- Needed: 20 a year, for a small wheeled robot used on dry ground.
- The part closes a module from below and ties its two end covers together. It also stops the plugs of a short lead above it from working loose.
- Datum: x = 0 at the wheel axle, y = 0 at the module's centre, z = 0 at the covers' undersides.
- Covers: flat undersides 90 mm wide, between x = −38 and −15 and between x = 45 and 68. Beyond these they curve upward. Inside a rim 0.5 to 2 mm wide they are largely open below, and the part must cover these openings.
- Fixing points: 2.9 mm tapping screws at x = −22 and 52, y = ±40.
- Locating pins: 4 mm, at the same x, y = ±34.
- Plugs: between x = 2 and 18, their undersides 0.5 mm above z = 0. The lead bends round as far as x = −6.
- Load: up to 162 N along x on each pin, and 355 N briefly when a drive stalls.
- Water or grit that gets in must find a way out.

The plate is pulled or pushed along x between two pairs of pins, so a flat sheet is enough: 1.5 mm 5052, laser cut. It measures 106 × 88 mm and ends where the covers' flats end. So it laps the rims round their openings by 0.5 mm at the ends and 1 mm at the sides. Only its four corners miss: rounded to 3 mm, each leaves a gap of 0.2 mm into a cover. They must be rounded to 2 mm instead, which closes it.

The pins carry the load and the screws only hold the plate up. Their four 4 mm holes are therefore drilled in a jig, while the screw holes are cut at 3.4 mm. At 162 N a pin presses on 4 × 1.5 mm with 27 MPa.

A window of 20 × 64 mm vents and drains the module. It lies between x = 22 and 42, clear of the plugs, so solid sheet stays under them and they cannot drop out of their sockets. Beside the window 24 mm of width remains: 324 N on 36 mm² is 9 MPa, and even a strip of that width over the whole 74 mm between the pins would buckle only at about 850 N.

CAD program (CadQuery, mm):

```python
"""Module plate. Ties a module's two covers together, closes them from below, and guards the jumper and keeps its plugs in.
Here z = 0 is the plate's underside; the covers' undersides rest on its top, at z = 1.5"""

import cadquery as cq

M3_CLEAR = 3.4
DOWEL_D = 4
SERVO_HEAD = 15
SERVO_TAIL = 45
SERVO_L = SERVO_HEAD + SERVO_TAIL
SERVO_MID = (SERVO_HEAD - SERVO_TAIL) / 2
EAR_REACH = 7
COVER_L = 31
COVER_ROUND = 8
PLATE_SCREW_Y, PLATE_DOWEL_Y = 40, 34  # the dowels carry the load along x; the screws only hold the plate up
SHEET_T, PLATE_W, PLATE_CORNER = 1.5, 88, 3
PLATE_WINDOW_X, PLATE_WINDOW = 32, (20, 64, 6)  # a vent and drain, clear of the jumper
PLATE_REACH = COVER_L - COVER_ROUND
PLATE_SCREWS, PLATE_DOWELS = ([(x, s * y) for x in (-SERVO_HEAD - EAR_REACH, SERVO_TAIL + EAR_REACH) for s in (-1, 1)] for y in (PLATE_SCREW_Y, PLATE_DOWEL_Y))


def rounded_plate(x, length, width, corner):
    return (
        cq.Workplane("XY", origin=(x, 0, 0))
        .box(length, width, SHEET_T, centered=(True, True, False))
        .edges("|Z")
        .fillet(corner)
    )


plate = (
    rounded_plate(-SERVO_MID, SERVO_L + 2 * PLATE_REACH, PLATE_W, PLATE_CORNER)
    .cut(rounded_plate(PLATE_WINDOW_X, *PLATE_WINDOW))
    .faces(">Z")
    .workplane(origin=(0, 0, 0))
    .pushPoints(PLATE_SCREWS)
    .hole(M3_CLEAR)
    .pushPoints(PLATE_DOWELS)
    .hole(DOWEL_D)
)

result = plate
```
